- This half of a right-hand mecanum wheel takes the drive and holds the rollers' pins. 500 a year, for use indoors.
- Datum: the wheel's middle plane (z = 0, outward positive) and its axle; the wheel's radius is 30.
- Drive: a coupler with an 18 mm flange at z = -14 and a hexagon stub, 9 across flats, reaching to z = -5.5. An M3 screw on the axle pulls the wheel against the flange. Stall torque 0.3 N m, both ways, without rattle.
- The outer hub begins at z = -2.4, with three hollow pegs at radius 12, in line with every third pin's crossing point, 1.6 long, tapering from 6 to 5.2 mm. They take 2.9 x 13 tapping screws from the inner side, with heads at z = -8.5.
- Nine pins, 2 x 32 mm, cross z = 0 at their middles, at radius 24.25, every 40°, leaning 45° anticlockwise outward as seen from outside. The last 2 mm inboard are knurled to 2.2 mm. They go in last, through the rollers.
- Rollers: 25.5 long, 11.5 thick in the middle, 8.5 at the ends, a 0.5 mm bush flange at each end. Each may carry 6 N.

Torque comes in by friction at the coupler's clamped flange, backed by a hexagon socket 9.3 mm across flats and 9 mm deep. That is 0.5 mm deeper than the stub, so the hub always seats on the coupler's flange. The 0.15 mm of play a side would rattle at each reversal if the clamp slackened. Six small ribs on three of the flats therefore stand 0.04 mm into the stub's room and crush as it enters.

I print the hub solid in PETG on its inner face. That makes the seat for the flange flat, and only the hexagon socket and the three screw pockets need support. The screws pass 3.2 mm holes, and tapered sockets take the outer hub's pegs with 0.1 mm of play.

The pins must enter after the rollers, so each pin's line opens into a 3 mm notch in the flange, from which it is pressed until flush. Its seat is drilled in a jig to 2.1 mm: the shank slides and the 2.2 mm knurl bites. The bays clear the rollers by 0.6 mm.

CAD program (FreeCAD, mm):

```python
"""Inner hub right."""

import math
import FreeCAD as App
import Part
from FreeCAD import Vector

WHEEL_X = 53.5  # half the track
WHEEL_R = 30
SCREW_HOLE, HEAD_ROOM = 3.4, 6.4
LEAD_IN = 0.4
WHEEL_W = 28
ROLLERS, ROLLER_SLANT = 9, 45
ROLLER_D, ROLLER_END_D, ROLLER_L = 11.5, 8.5, 25.5  # the barrels together outline the wheel's cylinder
ROLLER_AT = WHEEL_R - ROLLER_D / 2
ROLLER_ROOM = 0.6
BUSH_FLANGE_T = 0.5
END_PLAY = 0.25
PIN_L = 32
PIN_HOLE = 2.1
PIN_LEAD_IN = 0.3
PIN_NOTCH = 3
LUG_AT = ROLLER_L / 2 + BUSH_FLANGE_T + END_PLAY  # from a roller's middle to the lug's face
LUG_TIP, LUG_FLANK = 7.2, (8.6, 2)  # the tip from the wheel's middle plane; where the flank ends, across and along the next roller
LOBES = [(LUG_TIP - 1, 28.8, 27.3), (10.5, 29.3, 27.5), (12.6, 29, 27.2), (WHEEL_W / 2, 27.6, 26.3)]
LOBE_ANGLE, RIPPLE = 24.5, 0.6  # a lesser wave stands between two crests
HUB_R = 17.5
HUB_SPLIT = -2.4
HUB_SCREWS = 3
HUB_SCREW_R = 12
HUB_SCREW_SEAT = -8.5
HUB_DOWEL_D = 6
HUB_DOWEL_H = 1.6
HORN_X = 32
COUPLER_L = 16
COUPLER_AF = 9
COUPLER_PLAY = 0.15
COUPLER_END_PLAY = 0.5
CRUSH_RIB_D, CRUSH_RIB_AT, CRUSH = 1.6, 1.6, 0.04  # ribs in the hub's hexagon, either side of a flat's middle, take up its play
X_AXIS, Z_AXIS = Vector(1, 0, 0), Vector(0, 0, 1)


def sin(angle):
    return math.sin(math.radians(angle))


def cos(angle):
    return math.cos(math.radians(angle))


def polygon(points):
    """A flat face with these corners."""
    return Part.Face(Part.makePolygon(points + points[:1]))


def turned(points):
    """The solid of revolution round Z of a profile given as (radius, height)."""
    return polygon([Vector(r, 0, z) for r, z in points]).revolve(Vector(0, 0, 0), Z_AXIS, 360)


def hexagon(apothem, z):
    """A hexagon's outline with a flat toward +x."""
    r = apothem / cos(30)
    return Part.makePolygon([Vector(r * cos(a), r * sin(a), z) for a in (30, 90, 150, 210, 270, 330, 30)])


def roller_places(hand):
    """Each roller's frame in its wheel: z along the pin, toward the outer hub."""
    slant = App.Placement(Vector(ROLLER_AT, 0, 0), App.Rotation(X_AXIS, -ROLLER_SLANT * hand))
    return [App.Placement(Vector(0, 0, 0), App.Rotation(Z_AXIS, 360 / ROLLERS * k)) * slant for k in range(ROLLERS)]


def at_rollers(shape, hand):
    """A copy of the shape in each roller's frame."""
    return [shape.transformed(place.toMatrix()) for place in roller_places(hand)]


def barrel(grow, half):
    """Half a roller's outline, grown by a gap, on the plane XZ."""
    low = Vector(ROLLER_END_D / 2 + grow, 0, -half)
    middle = Vector(ROLLER_D / 2 + grow, 0, 0)
    high = Vector(ROLLER_END_D / 2 + grow, 0, half)
    arc = Part.Arc(low, middle, high).toShape()
    rest = Part.makePolygon([high, Vector(0, 0, half), Vector(0, 0, -half), low])
    return Part.Face(Part.Wire([arc] + rest.Edges))


def roller_bay():
    """The room round a roller, open to the outside."""
    end, (across, along) = ROLLER_END_D / 2 + ROLLER_ROOM + 0.15, LUG_FLANK
    room = barrel(ROLLER_ROOM, LUG_AT).revolve(Vector(0, 0, 0), Z_AXIS, 360)
    outline = [(end, LUG_AT), (-end, LUG_AT), (-across, along), (-across, -LUG_AT), (across, -LUG_AT), (across, along)]
    opening = polygon([Vector(-2, y, z) for y, z in outline]).extrude(Vector(ROLLER_D, 0, 0))
    return room.fuse(opening).removeSplitter()


def crown():
    """One side of a right-hand wheel: a wavy flange with a lug for each pin, on its half of the hub."""
    angles = [LOBE_ANGLE + 360 / ROLLERS * k / 4 for k in range(4 * ROLLERS)]
    waves = []
    for z, crest, valley in LOBES:
        radii = [crest, valley, valley + RIPPLE, valley] * ROLLERS
        wave = Part.BSplineCurve()
        wave.interpolate(
            Points=[Vector(r * cos(a), r * sin(a), z) for r, a in zip(radii, angles)],
            PeriodicFlag=True,
            Tangents=[Vector(-sin(a), cos(a), 0) for a in angles],
            TangentFlags=[True] * len(angles),
        )
        waves.append(Part.Wire([wave.toShape()]))
    flange = Part.makeLoft(waves, True, False)
    groove = turned([(HUB_R, 0), (WHEEL_R, 0), (WHEEL_R, LUG_TIP), (ROLLER_AT - 0.5, LUG_TIP), (ROLLER_AT - 1.5, LUG_TIP + 1.5), (ROLLER_AT - 4, LUG_TIP + 1.5), (HUB_R + 2, LUG_TIP + 0.5), (HUB_R, LUG_TIP - 1.5)])
    side = flange.cut(groove).fuse(Part.makeCylinder(HUB_R, LUG_TIP)).removeSplitter()
    return side.cut(at_rollers(roller_bay(), 1))


def inner_pin_hole():
    """The pin is pushed in from a notch in the rim, through its roller, until it is flush and its knurl has bitten."""
    r, mouth = PIN_HOLE / 2, -PIN_L / 2 - PIN_LEAD_IN
    hole = turned([(0, mouth), (r + PIN_LEAD_IN, mouth), (r, -PIN_L / 2), (r, 0), (0, 0)])
    w, far = PIN_NOTCH / 2, ROLLER_D / 2
    slot = Part.Wire([
        Part.LineSegment(Vector(0, -w, mouth), Vector(far, -w, mouth)).toShape(),
        Part.Arc(Vector(far, -w, mouth), Vector(far + w, 0, mouth), Vector(far, w, mouth)).toShape(),
        Part.LineSegment(Vector(far, w, mouth), Vector(0, w, mouth)).toShape(),
        Part.Arc(Vector(0, w, mouth), Vector(-w, 0, mouth), Vector(0, -w, mouth)).toShape(),
    ])
    notch = Part.Face(slot).extrude(Vector(0, 0, -ROLLER_D))
    return hole.fuse(notch)


def make_inner_hub_right():
    face, socket = -WHEEL_W / 2, HORN_X + COUPLER_L + COUPLER_END_PLAY - WHEEL_X
    hub = crown().rotated(Vector(0, 0, 0), X_AXIS, 180)
    hub = hub.cut(Part.makeCylinder(WHEEL_R, WHEEL_W, Vector(0, 0, HUB_SPLIT)))
    hub = hub.cut(at_rollers(inner_pin_hole(), 1))

    # takes the coupler
    coupler = Part.Face(hexagon(COUPLER_AF / 2 + COUPLER_PLAY, face)).extrude(Vector(0, 0, socket - face))
    rib_r = (COUPLER_AF + CRUSH_RIB_D) / 2 - CRUSH
    ribs = []
    for k in range(3):
        turn = App.Rotation(Z_AXIS, 120 * k)
        for y in (-CRUSH_RIB_AT, CRUSH_RIB_AT):
            ribs.append(Part.makeCylinder(CRUSH_RIB_D / 2, socket - face, turn.multVec(Vector(rib_r, y, face))))
    hub = hub.cut(coupler.cut(ribs))
    hub = hub.cut(Part.makeLoft([hexagon(COUPLER_AF / 2 + 0.7, face), hexagon(COUPLER_AF / 2 - 0.3, face + 1)], True, True))
    hub = hub.cut(Part.makeCylinder(SCREW_HOLE / 2, WHEEL_W, Vector(0, 0, face)))

    for k in range(HUB_SCREWS):
        a = 360 / HUB_SCREWS * k
        x, y = HUB_SCREW_R * cos(a), HUB_SCREW_R * sin(a)
        hub = hub.cut(Part.makeCylinder(HEAD_ROOM / 2, HUB_SCREW_SEAT - face, Vector(x, y, face)))
        hub = hub.cut(Part.makeCylinder(SCREW_HOLE / 2 - 0.1, WHEEL_W, Vector(x, y, face)))
        depth = HUB_DOWEL_H + 0.2
        hub = hub.cut(Part.makeCone(HUB_DOWEL_D / 2 - LEAD_IN + 0.05, HUB_DOWEL_D / 2 + 0.1, depth, Vector(x, y, HUB_SPLIT - depth)))
    return hub.removeSplitter()


result = make_inner_hub_right()
Part.show(result)
```
